This piece joins motor, pump head and rubber mounts of a diaphragm pump and holds them in line. Datum: the shaft axis at the middle of the case.

- Motor, on one end: flange 80 mm square, spigot 69.9 mm across and 2 mm long, four M5 screws on a 94 mm circle at 45°, reaching in 12 mm.
- Mounts, on the other end: four M4 studs, 10 mm long, on the same circle.
- Pump head, on one side: 72.8 mm across, standing on a plane 38.5 mm from the shaft axis. Four M4 screws at ±26.5 mm across and ±31.5 mm along the shaft.
- Under the head a rubber diaphragm flexes inside 62 mm. Its rim bead, 66.5 mm mean diameter, is up to 1.8 mm wide and 1.7 mm deep.

Moving parts sweep a 24.5 mm radius round the shaft. The diaphragm pulls with 158 N, 22 times a second. We build 2,000 pumps a year.

Motor and mounts sit on opposite ends and the head on a side, which suits a length of square tube. I extrude it in 6061-T6, 80 mm square with a 6 mm wall, and mill only the seats. It is 76 mm long, so the head's 73 mm seat fits with 1.5 mm left at each end.

The inner corners have a 16 mm radius. With 6 mm the motor's M5 holes would break into the bore; now 3 mm of metal remains. The thicker corners also give the head screws about 8 mm of thread where the flat wall has 6 mm.

A 70 mm register, 2.5 mm deep, centres the motor. The head's seat is sunk 1.5 mm, which centres it and sets its distance from the shaft. Inside it lies a groove 2.5 mm wide and 1.5 mm deep, which squeezes the bead. The opening for the diaphragm has a 2 mm rounded edge, so the rubber bends over a curve.

The model, in CadQuery:

```python
"""Crankcase."""

from math import cos, radians, sin
import cadquery as cq

CASE, CASE_WALL, CASE_H, CASE_CORNER, CASE_THREAD = 80, 6, 76, 12, 14
PILOT_D, PILOT_H = 70, 2.5  # centres the motor
HEAD_R, HEAD_SUNK = 36.5, 1.5  # centres the head
MOTOR_HOLES = [(47 * cos(radians(a)), 47 * sin(radians(a))) for a in (45, 135, 225, 315)]  # 80 mm frame, PCD 94
CHAMBER_R = 31
BORE_EDGE, GROOVE_R, GROOVE_W, GROOVE_H = 2, 33.25, 2.5, 1.5
HEAD_SCREWS = [(x, y) for y in (-31.5, 31.5) for x in (-26.5, 26.5)]

cavity = (
    cq.Workplane("XY")
    .box(CASE - 2 * CASE_WALL, CASE - 2 * CASE_WALL, CASE_H)
    .edges("|Z")
    .fillet(16)
)
case = (
    cq.Workplane("XY")
    .box(CASE, CASE, CASE_H)
    .edges("|Z and <Y")
    .fillet(2)
    .edges("|Z and >Y")
    .fillet(CASE_CORNER)
    .cut(cavity)
)

case = (
    case.faces(">Z")
    .workplane(origin=(0, 0, 0))
    .pushPoints(MOTOR_HOLES)
    .hole(2 * 2.5, CASE_THREAD)  # M5 for the motor
    .faces("<Z")
    .workplane(origin=(0, 0, 0))
    .pushPoints(MOTOR_HOLES)
    .hole(2 * 2, CASE_THREAD)  # M4 for the mounts
    .faces(">Z")
    .workplane(origin=(0, 0, 0))
    .hole(PILOT_D, PILOT_H)
)

head_screws = cq.Workplane("XZ").pushPoints(HEAD_SCREWS).circle(2).extrude(CASE / 2)  # M4

bore, inner, outer = CHAMBER_R - BORE_EDGE, GROOVE_R - GROOVE_W / 2, GROOVE_R + GROOVE_W / 2
# bore with a round edge, groove for the diaphragm's bead, seat of the head
chamber = (
    cq.Workplane("XY", origin=(0, HEAD_SUNK - CASE / 2, 0))
    .moveTo(0, 20)
    .lineTo(bore, 20)
    .lineTo(bore, BORE_EDGE)
    .tangentArcPoint((BORE_EDGE, -BORE_EDGE))
    .lineTo(inner, 0)
    .lineTo(inner, GROOVE_H)
    .lineTo(outer, GROOVE_H)
    .lineTo(outer, 0)
    .lineTo(HEAD_R, 0)
    .lineTo(HEAD_R, -HEAD_SUNK)
    .lineTo(0, -HEAD_SUNK)
    .close()
    .revolve(360, (0, 0), (0, 1))
)

result = case.cut(head_screws).cut(chamber)
```
